Outer wall for a self-driving display's base, 300 a year. x runs forward from 386 mm ahead of the rear face, y left from the centre line, z up from the floor.

- Follow the top plate: 784 × 554, corners R85, front R1000. Span z = 47 to 273.5.
- Ahead of x = 70, leave everything below z = 192 open for scanner and nose. The scanner slot's back wall meets the sides at x = 55, z = 81 to 192.
- Left (x, z): door 187 × 103 at -161, 185; 60 mm cup at 228, 232. Right: 60 mm cup at -210, 188.
- Rear (y, z): button recess 124 × 64 at -113, 205; hatch 125 × 63 at 113, 205; window 62 × 46 at 0, 192; charging pads 84 × 14 at 0, 107 and 0, 130, with M4 studs at ±51, 118.5; M18 sonars at ±16, 81; M16 socket at 119, 138; port 14 × 6 at 156, 138, with M3 studs 14 to each side.
- Trolley knocks and daily wiping.

This wall has one curvature direction and many openings, which suits a flat blank: the laser cuts every opening, and rolls then form the corners and the bow. At 300 a year no press tool is needed. I use 1.5 mm DC01, which rolls and welds well, and powder coat it after welding.

The blank closes in one butt weld on the left at x = 70. There the wall is only the band above the slot, 81.5 mm high; further back the seam would be 226.5 mm. A 0.3 mm root gap is left for it, and the same gap is left behind and below the ends of the slot's back wall; their top edges butt tight against the band.

A 3 mm straight separates each R85 corner from the R1000 front, so the rolls can change radius.

Door and hatch get 0.5 mm joints all round. The charging pads have 0.25 mm on each side, so they locate closely in their slots.

The model, in OpenSCAD:

```openscad
// Body skin.

$fn = 96;

SHEET = 1.5;
SEAM = 0.3; // root gap of a butt weld
SHUT_LINE = 0.5; // added to the slots for pads and port, half on each side
REAR = -386;
FRONT = 398;
HALF = 277;
CORNER_R = 85;
BOW_R = 1000;
BOW_FLAT = 3; // straight between two rolled radii
FLOOR_Z = 47; // undersides of floor plate and top plate
TOP_Z = 290;
LEDGE_STANDOFF = 18;
LEDGE_Z = TOP_Z - LEDGE_STANDOFF;
BODY_TOP = LEDGE_Z + SHEET;
SLOT_X = 70;
SLOT_TOP = 192;
SLOT_TAIL = 15; // the slot wall runs on into the flat side, where its weld is ground flush
RIM_Z = 81;
STOP_RIGHT = [-210, 188]; // x, z
STOP_LEFT = [228, 232];
CUP_D = 60;
RECESS_Y = -113;
RECESS_Z = 205;
RECESS_W = 124;
RECESS_H = 64;
HATCH_Y = 113;
HATCH_W = 126;
WINDOW_Z = 192;
WINDOW_W = 62;
WINDOW_H = 46;
CONTACT_Z = 118.5;
CONTACT_PITCH = 23;
CONTACT_STUD_X = 51;
PAD_L = 84;
PAD_W = 14;
SONAR_Y = 16;
SONAR_Z = 81;
SOCKET_Y = 119;
SOCKET_Z = 138;
PORT_Y = 156;
PORT_W = 14;
PORT_H = 6;
PORT_STUD = 14;
DOOR_X = -161;
DOOR_Z = 185;
DOOR_W = 188;
DOOR_H = 104;

eps = 0.01;

module block(x0, x1, y0, y1, z0, z1) {
    translate([x0, y0, z0])
        cube([x1 - x0, y1 - y0, z1 - z0]);
}

module rounded_rectangle(w, h, r) {
    offset(r = r)
        square([w - 2 * r, h - 2 * r], center = true);
}

module slot(l, w) {
    hull()
        for (s = [-1, 1])
            translate([s * (l - w) / 2, 0])
                circle(d = w);
}

// The base seen from above: straight rear and sides, round corners, a bowed front.
module plan(inset = 0) {
    reach = BOW_R - CORNER_R;
    r = CORNER_R - inset;
    bow = asin((HALF - CORNER_R) / norm([reach, BOW_FLAT])) - atan2(BOW_FLAT, reach);
    corner_x = FRONT - BOW_R + reach * cos(bow) - BOW_FLAT * sin(bow);
    steps = 96;
    hull() {
        for (x = [REAR + CORNER_R, corner_x], s = [-1, 1])
            translate([x, s * (HALF - CORNER_R)])
                circle(r, $fn = 360);
        translate([FRONT - BOW_R, 0])
            polygon([
                for (i = [0 : steps])
                    let (a = bow * (2 * i / steps - 1))
                        (BOW_R - inset) * [cos(a), sin(a)]
            ]);
    }
}

// A wall that follows a plan.
module hoop(inset, t, z0, z1) {
    translate([0, 0, z0])
        linear_extrude(z1 - z0)
            difference() {
                plan(inset);
                plan(inset + t);
            }
}

// Openings in the sides, drawn in x and z.
module side_cut(y) {
    translate([0, y + SHEET / 2 + eps, 0])
        rotate([90, 0, 0])
            linear_extrude(SHEET + 2 * eps)
                children();
}

// Openings in the rear, drawn in y and z.
module rear_openings() {
    for (o = [
        [RECESS_Y, RECESS_Z, RECESS_W, RECESS_H],
        [HATCH_Y, RECESS_Z, HATCH_W, RECESS_H],
        [0, WINDOW_Z, WINDOW_W, WINDOW_H]
    ])
        translate([o[0], o[1]])
            rounded_rectangle(o[2], o[3], 2);

    translate([0, CONTACT_Z])
        for (s = [-1, 1]) {
            translate([0, s * CONTACT_PITCH / 2])
                slot(PAD_L + SHUT_LINE, PAD_W + SHUT_LINE);
            translate([s * CONTACT_STUD_X, 0])
                circle(d = 4);
        }

    translate([PORT_Y, SOCKET_Z]) {
        slot(PORT_W + SHUT_LINE, PORT_H + SHUT_LINE);
        for (s = [-1, 1])
            translate([s * PORT_STUD, 0])
                circle(d = 3);
    }

    for (s = [-1, 1])
        translate([s * SONAR_Y, SONAR_Z])
            circle(d = 18.3);

    translate([SOCKET_Y, SOCKET_Z])
        circle(d = 16.3);
}

module body_skin() {
    difference() {
        hoop(0, SHEET, FLOOR_Z, BODY_TOP);

        block(SLOT_X, FRONT + 1, -HALF - 1, HALF + 1, 0, SLOT_TOP);
        block(SLOT_X - SLOT_TAIL - SEAM, SLOT_X + eps, -HALF - 1, HALF + 1, RIM_Z - SEAM, SLOT_TOP);
        block(SLOT_X - SEAM, SLOT_X, 0, HALF + 1, 0, BODY_TOP + eps);

        side_cut(-HALF + SHEET / 2)
            translate(STOP_RIGHT)
                circle(d = CUP_D);

        side_cut(HALF - SHEET / 2) {
            translate(STOP_LEFT)
                circle(d = CUP_D);
            translate([DOOR_X, DOOR_Z])
                rounded_rectangle(DOOR_W, DOOR_H, 3);
        }

        translate([REAR - eps, 0, 0])
            rotate([90, 0, 90])
                linear_extrude(SHEET + 2 * eps)
                    rear_openings();
    }
}

body_skin();
```
